A spraying drone's folding boom hangs from a strut on each side. The strut's top turns on a shoulder screw, and this part holds that screw under the hub.

Datum: the hub's underside, directly below the rotor arm's hinge line; x outward, z up; mm.

- Fixing points: four M4 threads above the hub's 2 mm floor, at x = -34 and -12, y = ±16. Screws come from below.
- Shoulder screw: M5, threaded end 9.5 long. Its shoulder seats at (-12.5, 0, -24.2). Its axis leans 13° from vertical, inward toward the top.
- Strut: pulls or pushes with up to 90 N, 31° below level, at (4.6, 0, -31.5).
- The rotor arm folds down past the bracket and needs all the room beyond x = -6.
- Rain, spray liquid and rinsing.
- Quantity: 200 a year.

The bracket has to turn a level fixing face into a seat leaning 13°, close to a folding arm. It is milled from 6061-T6 in one piece and anodised. The leaning thread is drilled and tapped in a jig.

The base is a 6 mm pad, 41 mm wide, with four 4.5 mm holes for the M4 screws. It ends at x = -6.5, so the folded arm passes clear.

A post of 16 x 14 mm goes down from the pad. Its end is cut square to the screw's axis, so the shoulder seats on its full face. The strut's 90 N causes only a few MPa at the post's root. The thread sets the post's width: 14 mm leaves 4.5 mm of metal on each side of the M5.

The thread is 11.5 mm deep, so the 9.5 mm screw end can't bottom before its shoulder seats.

The part in FreeCAD (millimetres):

```python
"""Strut bracket."""

import math
import FreeCAD as App
import Part
from FreeCAD import Vector

FLOOR_Z = 694  # underside of the lower plate
HUB_R = 221.5
PIVOT_R = 228
FORK_W = 41
FORK_BACK = 40
FORK_SCREWS = [(x, y) for x in (-34, -12) for y in (-16, 16)]
LEG_LEAN = 13
HOOP_X = 186
SADDLE_H = 12
HOOP_Z = FLOOR_Z - SADDLE_H
RAIL_Z = 358
GATE = 26
SWIVEL_UP = 298
SHOULDER = (6, 16)
BRACKET_T, BRACKET_POST, BRACKET_W, BRACKET_THREAD = 6, 16, 14, 11.5
PITCH = {3: 0.5, 4: 0.7, 5: 0.8, 6: 1}
CLEAR = {3: 3.4, 4: 4.5, 5: 5.5}


def sin(a):
    return math.sin(math.radians(a))


def cos(a):
    return math.cos(math.radians(a))


def tan(a):
    return math.tan(math.radians(a))


def leg_x(z):
    return HOOP_X + (HOOP_Z - z) * tan(LEG_LEAN)


def bore(shape, at, way, d, depth):
    return shape.cut(Part.makeCylinder(d / 2, depth, at, way))


def tapped(shape, at, way, m, depth):
    """A blind thread; its drilled hole runs three pitches on."""
    shape = bore(shape, at, way, m, depth)
    return bore(shape, at, way, m - PITCH[m], depth + 3 * PITCH[m])


def block(x, y, z):
    """A box between the limits x, y and z."""
    return Part.makeBox(x[1] - x[0], y[1] - y[0], z[1] - z[0], Vector(x[0], y[0], z[0]))


RAIL = App.Placement(Vector(leg_x(RAIL_Z), 0, RAIL_Z), App.Rotation(Vector(0, 1, 0), -LEG_LEAN))
BRACKET_SEAT = RAIL.multVec(Vector(GATE, 0, SWIVEL_UP + SHOULDER[1])) - Vector(PIVOT_R, 0, FLOOR_Z)

nose, seat = HUB_R - PIVOT_R, BRACKET_SEAT

plate = block((-FORK_BACK, nose), (-FORK_W / 2, FORK_W / 2), (-BRACKET_T, 0))
plate = plate.makeFillet(3, [e for e in plate.Edges if e.BoundBox.ZLength > BRACKET_T / 2])

profile = [(nose, 0), (nose - BRACKET_POST, 0)]
profile += [(x, seat.z + (x - seat.x) * tan(LEG_LEAN)) for x in (nose - BRACKET_POST, nose)]
points = [Vector(x, -BRACKET_W / 2, z) for x, z in profile]
post = Part.Face(Part.makePolygon(points + points[:1])).extrude(Vector(0, BRACKET_W, 0))

bracket = plate.fuse(post).removeSplitter()
for x, y in FORK_SCREWS:
    bracket = bore(bracket, Vector(x, y, -BRACKET_T), Vector(0, 0, 1), CLEAR[4], BRACKET_T)
bracket = tapped(bracket, seat, Vector(-sin(LEG_LEAN), 0, cos(LEG_LEAN)), 5, BRACKET_THREAD)

result = bracket
Part.show(result)
```
